This block lets a robot's turret swing just past half a turn each way before a crash stop acts: it slides 45 mm either side of centre on a fixed Ø39.9 bar, whose axis is the datum, in a slot with walls at ±48 mm and its floor 38 mm below. The turret's dog pushes it along the bar from either side, 34 to 66 mm above the axis and from 15 mm outboard to 58 mm inboard, under a ceiling at 66 mm; a crash brings 105 kN, with a first peak of 130 kN, which a steel tube (57 outside, 52 inside, 66 long) on the bar's axis at each end passes on. Centring springs of 15 mm outside diameter on a Ø10 rod act 35 mm outboard and 27 mm below, and a switch plate with two M4 screws, 14 mm apart, sits 26 mm outboard and 48 mm up. It works in grease indoors, and 1,500 are needed a year.

The crash load decides this part. The dog bears about 48 mm above the bar, so I raise a finger 42 mm wide and 28 thick from a shoulder at 30 mm. At its root 105 kN × 18 mm / 5,490 mm³ gives 344 MPa, and the first peak 430. That calls for heat-treated 42CrMo4, sawn from flat bar and milled from three sides.

The same push tilts the block with 5 kN m. Hubs on both faces lengthen the bore to 70 mm to take it. They are 52.12 mm in diameter, so the tubes press on with 0.12 mm and bear on the plate's faces. The foot is 95 mm wide and clears walls and floor by 0.5 mm, which keeps the block from turning on the bar.

The springs sit in Ø16 pockets, 11 mm deep from each face, with an 11.5 mm hole between them for the rod. Two M4 threads in the finger's outboard side take the switch plate.

CAD program (build123d, mm):

```python
"""Swing stop: the origin is on the bar's axis, midway along the bore; z runs along the bar, y up and x inboard."""

import math
from typing import NamedTuple
from build123d import *

CENTRE = ((0, 0),)
COARSE = {3: 0.5, 4: 0.7, 5: 0.8, 6: 1, 8: 1.25, 10: 1.5, 12: 1.75, 16: 2, 20: 2.5}  # ISO 261


def point(side, level, u=0, v=0):
    place = [u, v]
    place.insert("XYZ".index(side[-1]), level)
    return tuple(place)


def sense(side):
    return -1 if side[0] == "-" else 1


def on(side, level, u=0, v=0):
    """A place on a face, with z pointing out of it."""
    return Plane(point(side, level, u, v), x_dir=point(side, 0, 1), z_dir=point(side, sense(side))).location


def oblong(u0, u1, v0, v1, radius=0):
    return ((u0, v0, radius), (u1, v0, radius), (u1, v1, radius), (u0, v1, radius))


def grid(us, vs):
    return tuple((u, v) for u in us for v in vs)


class Seat(NamedTuple):
    """A round milled recess or spot face, from top down to level."""
    side: str
    level: float
    top: float
    d: float
    spots: tuple = CENTRE
    fit: bool = False  # a register or bearing seat: finished, with a lead-in
    cored: bool = False  # cast in, with machining stock
    island: float = 0  # diameter of a boss that stays
    spigot: bool = False  # that boss is a register: finished
    undercut: bool = False  # a groove, cut with a disc cutter
    behind: bool = False  # screw seats on a flange's back, cut from its rim with a disc cutter of this diameter


class Flat(NamedTuple):
    """A milled face inside the box (u0, u1, v0, v1), from top down to level."""
    side: str
    level: float
    top: float
    box: tuple
    cutter: float = 20
    cored: bool = False  # a pocket that is cast in, with machining stock


class Chamfer(NamedTuple):
    """The lead-in on the end of a round boss."""
    side: str
    level: float
    d: float
    size: float = 1


class Holes(NamedTuple):
    """Drilled, tapped, reamed, gauged (reamed to the floor) or honed holes; depth is that of the full diameter or thread."""
    side: str
    level: float
    spots: tuple
    d: float
    depth: float
    kind: str = "drilled"
    fine: float = 0  # pitch, if it is not the coarse one
    countersink: float = 0
    frame: Location = Location()

    @property
    def pitch(self):
        return self.fine or COARSE[self.d]

    @property
    def drill(self):
        """Diameter and depth of the drilled hole."""
        if self.kind == "tapped":
            return round(self.d - self.pitch, 1), self.depth + 3 * self.pitch
        stock, run_out = dict(drilled=(0, 0), gauged=(0.3, 0), reamed=(0.3, 1), honed=(0.5, 1))[self.kind]
        return self.d - stock, self.depth + run_out

    def passage(self, depth):
        """The tap drill, run on deeper."""
        return self._replace(d=self.drill[0], depth=depth, kind="drilled")

    def places(self, lift=0):
        return [self.frame * on(self.side, self.level, *spot) * Pos(0, 0, lift) for spot in self.spots]


LEAD = 0.6  # lead-in of milled seats
SLOT_FLOOR = 103
SLOT_WIDE = 96
STOP_LEVEL = 141
STOP_BAR = 40
SLIDE_PLAY = 0.5
STOP_PLATE = 28
STOP_HUB = (52, 70)
STOP_FOOT, STOP_HIGH, STOP_SHOULDER, STOP_FINGER = SLOT_FLOOR - STOP_LEVEL, 100, 30, (-26, 16)
STOP_BLOCK = (SLIDE_PLAY - SLOT_WIDE / 2, SLOT_WIDE / 2 - SLIDE_PLAY, STOP_FOOT + SLIDE_PLAY, STOP_FOOT + SLIDE_PLAY + STOP_HIGH)
BUFFER_GRIP = 0.12
RETURN_SPRING = (15, 1.4, 26)
SPRING_LANES, SPRING_ROD, SPRING_POCKET = grid((-35, 35), (-27,)), 10, 11  # the springs lie in the first lane, outboard; this block has no pockets in the other
RETURN_SEAT = STOP_PLATE / 2 - SPRING_POCKET
FLAG_HOLES = Holes("-X", STOP_FINGER[0], grid((48,), (-7, 7)), 4, 10, "tapped")
SWING_STOP_CUTS = (
    *(cut for side, out in (("+Z", 1), ("-Z", -1)) for cut in (
        Seat(side, out * STOP_PLATE / 2, out * (STOP_HUB[1] / 2 + 1), 162, island=STOP_HUB[0] + BUFFER_GRIP),
        Seat(side, out * RETURN_SEAT, out * STOP_PLATE / 2, RETURN_SPRING[0] + 1, SPRING_LANES[:1]),
        Chamfer(side, out * STOP_HUB[1] / 2, STOP_HUB[0]))),
    *(Flat("+Z", -STOP_PLATE / 2 - 1, STOP_PLATE / 2, (*span, STOP_SHOULDER, STOP_BLOCK[3] + 10), cutter=16) for span in ((-58, STOP_FINGER[0]), (STOP_FINGER[1], 58))),
    Seat("+Z", -STOP_HUB[1] / 2 - 1, STOP_HUB[1] / 2, STOP_BAR, fit=True),
    Holes("+Z", RETURN_SEAT, SPRING_LANES[:1], SPRING_ROD + 1.5, 2 * RETURN_SEAT + 1), FLAG_HOLES)


def outline(corners, place):
    """A closed wire through the corners, filleted where they have a radius; place maps (u, v) into space."""
    bends = []
    for before, here, after in zip(corners[-1:] + corners[:-1], corners, corners[1:] + corners[:1]):
        at, radius = Vector(place(*here[:2])), here[2] if len(here) > 2 else 0
        back, ahead = ((Vector(place(*other[:2])) - at).normalized() for other in (before, after))
        half = math.radians(back.get_angle(ahead)) / 2
        reach = radius / math.tan(half)
        bends.append((at + back * reach, at + (back + ahead).normalized() * (radius / math.sin(half) - radius), at + ahead * reach) if radius else (at,))
    edges = []
    for bend, following in zip(bends, bends[1:] + bends[:1]):
        edges += [Edge.make_three_point_arc(*bend)] if len(bend) == 3 else []
        edges.append(Edge.make_line(bend[-1], following[0]))
    return Wire(edges)


def slab(axis, start, end, corners, edge=0, mode=Mode.ADD, frame=Location()):
    """Extrudes an outline between two levels, and rounds the edges of both ends."""
    with BuildPart(mode=Mode.PRIVATE) as body:
        extrude(Face(outline(corners, lambda u, v: point(axis, start, u, v))), end - start, dir=point(axis, 1))
        if edge:
            rims = body.edges().group_by(getattr(Axis, axis))
            fillet(rims[0] + rims[-1], edge)
    add(frame * body.part, mode=mode)


def spin(axis, corners, at=(0, 0), mode=Mode.ADD):
    """Revolves an outline of (radius, level) about an axis through at."""
    section = Face(outline(tuple(corners), lambda r, level: point(axis, level, at[0] - r, at[1])))
    revolve(section, Axis(point(axis, 0, *at), point(axis, 1)), mode=mode)


def cutter(corners):
    with BuildPart(mode=Mode.PRIVATE) as tool:
        spin("Z", corners)
    return tool.part.solid()


def machine(*cuts):
    """Takes seats, flats and holes out of the part."""
    tools = []
    for cut in cuts:
        if isinstance(cut, Flat):
            slab(cut.side[1], *sorted((cut.level, cut.top)), oblong(*cut.box, cut.cutter / 2 - 0.1), mode=Mode.SUBTRACT)
            continue
        r = cut.d / 2
        if isinstance(cut, Chamfer):
            shape, places = [(r - cut.size - 1, 1), (r + 0.2, 1), (r + 0.2, -cut.size - 0.2)], [on(cut.side, cut.level)]
        elif isinstance(cut, Seat):
            high, inner = abs(cut.top - cut.level), cut.island / 2
            mouth = [(r, high - LEAD), (r + LEAD + 0.2, high + 0.2)] if cut.fit else [(r, high)]
            shape, places = [(inner, 0), (r, 0), *mouth, (inner, mouth[-1][1])], [on(cut.side, cut.level, *spot) for spot in cut.spots]
        else:
            (drill, deep), sink = cut.drill, cut.countersink / 2
            mouth = [(sink, 0.01), (sink, 0), (r, r - sink)] if sink else [(r, 0.01)]
            step = [(r, -cut.depth)] * (drill < cut.d) + [(drill / 2, -cut.depth)] * (deep > cut.depth)
            shape, places = [(0, 0.01), *mouth, *step, (drill / 2, -deep), (0, -deep - 0.3 * drill)], cut.places()
        tool = cutter(shape)
        tools += [tool.moved(place) for place in places]
    if tools:
        add(tools, mode=Mode.SUBTRACT)


def machined(casting, *cuts):
    with BuildPart() as piece:
        add(casting)
        machine(*cuts)
    return piece.part


def swing_stop_blank():
    with BuildPart() as bar:
        slab("Z", -STOP_HUB[1] / 2, STOP_HUB[1] / 2, oblong(*STOP_BLOCK))
    return bar.part


result = machined(swing_stop_blank(), *SWING_STOP_CUTS)
```
